We need a closed wall between a valve actuator's oil room and its electronics, through which a chip reads the output shaft's angle magnetically. Datum is the shoulder at the bottom of a bore in the aluminium gearcase. A 32 mm hole goes on from there to the dry side. From the shoulder toward the oil the bore is 35 H7 for 2.2 mm, then 36 H7; a bush closes the space 7.5 mm from the shoulder.

The magnet turns on the bore's axis in a holder 10 mm across, its face 3.8 mm from the shoulder. The sensor board, 30 mm across, has its face in the shoulder's plane, with parts up to 1.8 mm high inside a 17 mm circle, and two M2 screws 12 mm either side of the axis. Oil must not pass, from -30 to +70 °C. 3,000 a year.

The wall must let a magnetic field through, keep oil back and leave the chip close to the magnet. Aluminium 6061 is non-magnetic and expands with the case. The cup is turned from bar.

A land of 35.06 mm presses into the 35 mm step and fixes the depth against the shoulder. Behind it a groove 32.8 mm across and 2.6 mm wide takes a 2 mm O-ring. The gap to the 36 mm bore is 1.6 mm, so the ring is squeezed by 20%. A 35.96 mm collar closes the groove.

A pocket from each end brings chip and magnet together: 18 mm across and 2.2 deep for the board's parts, 12 mm across and 3.8 deep for the holder. One millimetre of metal remains between them, and the magnet runs 0.6 mm clear of it. The M2 holes are blind, so no screw opens a path for oil. Overall length is 7 mm, 0.5 short of the bush.

CAD program (build123d, mm):

```python
"""Sensor cup."""

import functools
from math import cos, radians, sin, tan
from build123d import *

def polar(radius, angle, about=(0, 0)):
    return (about[0] + radius * cos(radians(angle)), about[1] + radius * sin(radians(angle)))


def circle_of(radius, count, first=0, about=(0, 0)):
    return [polar(radius, first + k * 360 / count, about) for k in range(count)]


def profile(start, outside, inside=(), edge=0.5):
    """Half section (r, z) of a turned piece from steps (diameter, up to z), its outer corners chamfered except at grooves."""
    def run(steps):
        ends = [start] + [z for _, z in steps]
        return [(d / 2, z) for (d, _), low, high in zip(steps, ends, ends[1:]) for z in (low, high)]

    ends = [start] + [z for _, z in outside]
    grooves = [z for a, b, c, low in zip(outside, outside[1:], outside[2:], ends[1:]) if b[0] < min(a[0], c[0]) and b[1] - low < 3.5 for z in (low, b[1])]
    corners, points = run(outside) + run(inside or [(0, outside[-1][1])])[::-1], []
    for a, b, c in zip(corners[-1:] + corners, corners, corners[1:] + corners[:1]):
        before, after = Vector(a) - Vector(b), Vector(c) - Vector(b)
        short, long = sorted((before, after), key=lambda way: way.length)
        if not b[0] or b[1] in grooves or after.cross(before).Z <= 0:
            legs = [Vector()]
        elif short.X and short.length < 0.4:  # a low step is a lead-in
            legs = [long.normalized() * min(0.5, round(0.3 * long.length, 1))]
        else:
            legs = [way.normalized() * round(min(edge, 0.3 * short.length), 1) for way in (before, after)]
        points += [(b[0] + leg.X, b[1] + leg.Y) for leg in legs]
    return points


PITCH = {2: 0.4, 2.5: 0.45, 3: 0.5, 4: 0.7, 5: 0.8, 6: 1, 8: 1.25, 10: 1.5, 12: 1.75}
TAP_DRILL = {2: 1.6, 2.5: 2.05, 3: 2.5, 4: 3.3, 5: 4.2, 6: 5, 8: 6.8, 10: 8.5, 12: 10.2}
DRILL_POINT = 140
REAR_SEAT_D = 36
CUP_SEAT, CUP_LAND = 35, 2.2  # the sensor cup is pressed into this step
CUP_LENGTH = 7
CUP_SCREWS = circle_of(12, 2)
CUP_POCKETS = ((18, 2.2), (12, 3.8))
CUP_THREAD = 4.4
SENSOR_CUP = profile(0, [(CUP_SEAT + 0.06, CUP_LAND), (REAR_SEAT_D - 3.2, 4.8), (REAR_SEAT_D - 0.04, CUP_LENGTH)],
                     [CUP_POCKETS[0], (0, CUP_LENGTH - CUP_POCKETS[1][1]), (CUP_POCKETS[1][0], CUP_LENGTH)], 0.2)


def downward(x, y, z):
    return Pos(x, y, z) * Rot(180, 0, 0)


def section(points):
    """An outline (r, z) in a plane through the axis; a third number rounds that corner."""
    with BuildSketch(Plane.XZ) as sketch:
        Polygon(*[p[:2] for p in points], align=None)
        for r, z, radius in (p for p in points if len(p) == 3):
            fillet(sketch.vertices().sort_by_distance((r, z))[0], radius)
    return sketch.sketch


def drilled(d, depth, *mouth):
    """A drilled hole down from z = 0, with its point."""
    with BuildPart() as hole:
        revolve(section([(0, 0), *(mouth or [(d / 2, 0)]), (d / 2, -depth), (0, -depth - d / 2 / tan(radians(DRILL_POINT / 2)))]), Axis.Z)
    return hole.part


def drill_depth(size, depth):
    return depth + 2 * PITCH[size]


@functools.cache
def tapped(size, depth):
    return drilled(TAP_DRILL[size], drill_depth(size, depth), (size / 2, 0), (size / 2, -depth), (TAP_DRILL[size] / 2, -depth))


with BuildPart() as cup:
    revolve(section(SENSOR_CUP), Axis.Z)
    with Locations(*[downward(*p, 0) for p in CUP_SCREWS]):
        add(tapped(2, CUP_THREAD), mode=Mode.SUBTRACT)

result = cup.part
```
